- Keeps a free-running wheel at its height on an upright pin. One sits above the hub and one below.
- The pin is plain, 19.92 mm in diameter. The hub is 76 mm long and 40 mm across at its ends, and turns on the pin.
- The wheel weighs 3.1 kg and gets knocks as it rolls along pallets.
- 48 mm above the hub is the arm that holds the pin. Pin, wheel and collars must be able to rise 25 mm together.
- The height on the pin is set with a hexagon key, without taking the pin out.
- Dry indoor use, hands nearby.
- 500 a year.

A ring clamped by a set screw can stand anywhere on a plain pin, so the pin needs no grooves.

The bore is 20 mm, an easy sliding fit on 19.92 with 0.08 mm of play. The outside is 32 mm, which gives the hub a shoulder 5 mm wide between the chamfers and stays inside its 40 mm end face. The 6 mm wall also takes an M6 × 6 set screw flush, so nothing sticks out to catch a hand. The thread is on one side, at mid-height.

The height is 22 mm: 48 less 25 mm of rise leaves 23. All edges and both bore mouths have 0.5 mm chamfers. C45 bar is turned, bored and tapped. Its thread holds up when the screw is reset often.

CAD program (build123d, mm):

```python
"""Feeler collar."""

from build123d import *

X = Vector(1, 0, 0)
Z = Vector(0, 0, 1)
LEAD = 0.5  # lead-in chamfer of shafts and bores
PIN_D = 20
COLLAR_D, COLLAR_H = 32, 22
UP = (Align.CENTER, Align.CENTER, Align.MIN)


def at(point, direction=Z, x=None):
    """The place at point whose z axis has that direction."""
    return Plane(origin=Vector(point), x_dir=x, z_dir=Vector(direction)).location


def outline(corners, plane=Plane.XY):
    """A closed sketch through corners (u, v) or (u, v, radius)."""
    with BuildSketch(plane) as sketch:
        Polygon(*[tuple(c)[:2] for c in corners], align=None)
        for corner in corners:
            if isinstance(corner, tuple) and len(corner) == 3:
                fillet(sketch.vertices().sort_by_distance((*corner[:2], 0))[0], corner[2])
    return sketch.sketch


def peg(d, length, points, direction=Z, mode=Mode.ADD):
    with Locations(*[at(p, direction) for p in points]):
        Cylinder(d / 2, length, align=UP, mode=mode)


def holes(d, depth, points, direction=-Z):
    peg(d, depth, points, direction, Mode.SUBTRACT)


def turned(corners):
    """Revolves corners (radius, z) about z."""
    revolve(outline(corners, Plane.XZ), Axis.Z)


def shaft(steps):
    """A stepped shaft from rows (diameter, z from, z to), with a lead-in on each outer edge."""
    corners = [(0, steps[0][1])]
    for k, (d, z0, z1) in enumerate(steps):
        low, high = k == 0 or steps[k - 1][0] < d, k == len(steps) - 1 or steps[k + 1][0] < d
        corners += [(d / 2 - LEAD, z0), (d / 2, z0 + LEAD)] if low else [(d / 2, z0)]
        corners += [(d / 2, z1 - LEAD), (d / 2 - LEAD, z1)] if high else [(d / 2, z1)]
    turned(corners + [(0, steps[-1][2])])


def bore(d, z0, z1, mouths=(True, True)):
    """A bore along z, with lead-ins at its lower and upper mouths."""
    low = [(d / 2 + LEAD, z0), (d / 2, z0 + LEAD)] if mouths[0] else [(d / 2, z0)]
    high = [(d / 2, z1 - LEAD), (d / 2 + LEAD, z1)] if mouths[1] else [(d / 2, z1)]
    revolve(outline([(0, z0), *low, *high, (0, z1)], Plane.XZ), Axis.Z, mode=Mode.SUBTRACT)


d = COLLAR_D
bore_d = PIN_D
high = COLLAR_H

with BuildPart() as ring:
    shaft([(d, 0, high)])
    bore(bore_d, 0, high)
    holes(6, d / 2, [(d / 2, 0, high / 2)], -X)

result = ring.part
```
